A vibrating screw feeder stands on each side of our benchtop robot, in front of an upright. Design the shelf under it: two per machine, one left and one right, 600 a year.

Datum: the middle of the feeder's inner end; x outboard, y to the rear.

- The feeder's foot is 188 mm long and 123 mm wide. Plain holes at x 25 and 165, y ±45 lead up through it to M4 threads, 27 mm above its underside. The feeder weighs 3.1 kg.
- The upright fills x 91 to 121, y 137 to 237.
- A bracket on the upright's outer face gives the only support: a flat ledge from x 121 to 161 over the upright's whole depth, with M5 threads at x 148, y 145 and 226.
- A work table passes at shelf height, its edge at x -5.

When the operator fills the feeder, expect 50 N on its front edge. The robot picks screws from the feeder's inner end, so that end must stay put.

The feeder hangs wholly in front of its support, so this is a cantilever, and stiffness sets the thickness. I cut it from 12 mm 6061-T6 plate by laser, drill it, tumble it and anodise it dark.

At the front of the ledge the plate is 79.5 mm wide. The feeder's 30 N at 137 mm and the hand's 50 N at 200 mm make 14 N m, only about 7 MPa. Bending under the feeder alone is about 0.03 mm; 6 mm plate would bend eight times as much. That sag is constant, but the hand's is not: 50 N at the middle of the front edge lowers the inner end by about 0.09 mm in bending and 0.07 mm in twist, if the plate is taken as 79.5 mm wide throughout. It springs back when the hand lifts.

The outline wraps two faces of the upright with 0.5 mm to spare, and slants from there to the feeder's inner corner. Its inner edge is at x 8, so the feeder overhangs it slightly and the table passes 13 mm away.

All six holes are plain, with no countersinks. The left shelf is therefore the right one turned over, and one part number covers both sides.

The model, in CadQuery:

```python
"""Feeder shelf."""

import cadquery as cq

CLEAR = {3: 3.4, 4: 4.5, 5: 5.5, 6: 6.6, 8: 9.0}
FRAME_W = 776
UPRIGHT, UPRIGHT_Y = (30, 100), 555
UPRIGHT_HOLES = (-42, -12, 39)
BIT_Y = 368
FEEDER = (188, 123, 148)
FEEDER_X = 267
FEEDER_SCREWS = [(x, y) for x in (25, 165) for y in (-45, 45)]
FEEDER_SHELF_T = 12
ANGLES_Y = (UPRIGHT_HOLES[0], UPRIGHT_HOLES[2])
ANGLE_HOLE = 27

WING_Y = UPRIGHT_Y - UPRIGHT[1] / 2

outer, post = FEEDER[0] + 13, FRAME_W / 2 + 0.5 - FEEDER_X
front, rear = WING_Y - 0.5 - BIT_Y, WING_Y + UPRIGHT[1] - BIT_Y

shelf = (
    cq.Workplane("XY")
    .polyline([(8, -62.5), (outer, -62.5), (outer, rear), (post, rear), (post, front), (post - UPRIGHT[0], front), (8, 66)])
    .close()
    .extrude(FEEDER_SHELF_T / 2, both=True)
    # the inner corner at the post stays sharp
    .edges("|Z")
    .filter(lambda e: (e.Center() - cq.Vector(post, front, 0)).Length > 1)
    .fillet(3)
    .faces(">Z")
    .workplane(origin=(0, 0, 0))
    .pushPoints(FEEDER_SCREWS)
    .hole(CLEAR[4])
    .faces(">Z")
    .workplane(origin=(0, 0, 0))
    .pushPoints([(post - 0.5 + ANGLE_HOLE, UPRIGHT_Y + y - BIT_Y) for y in ANGLES_Y])
    .hole(CLEAR[5])
)

result = shelf
```
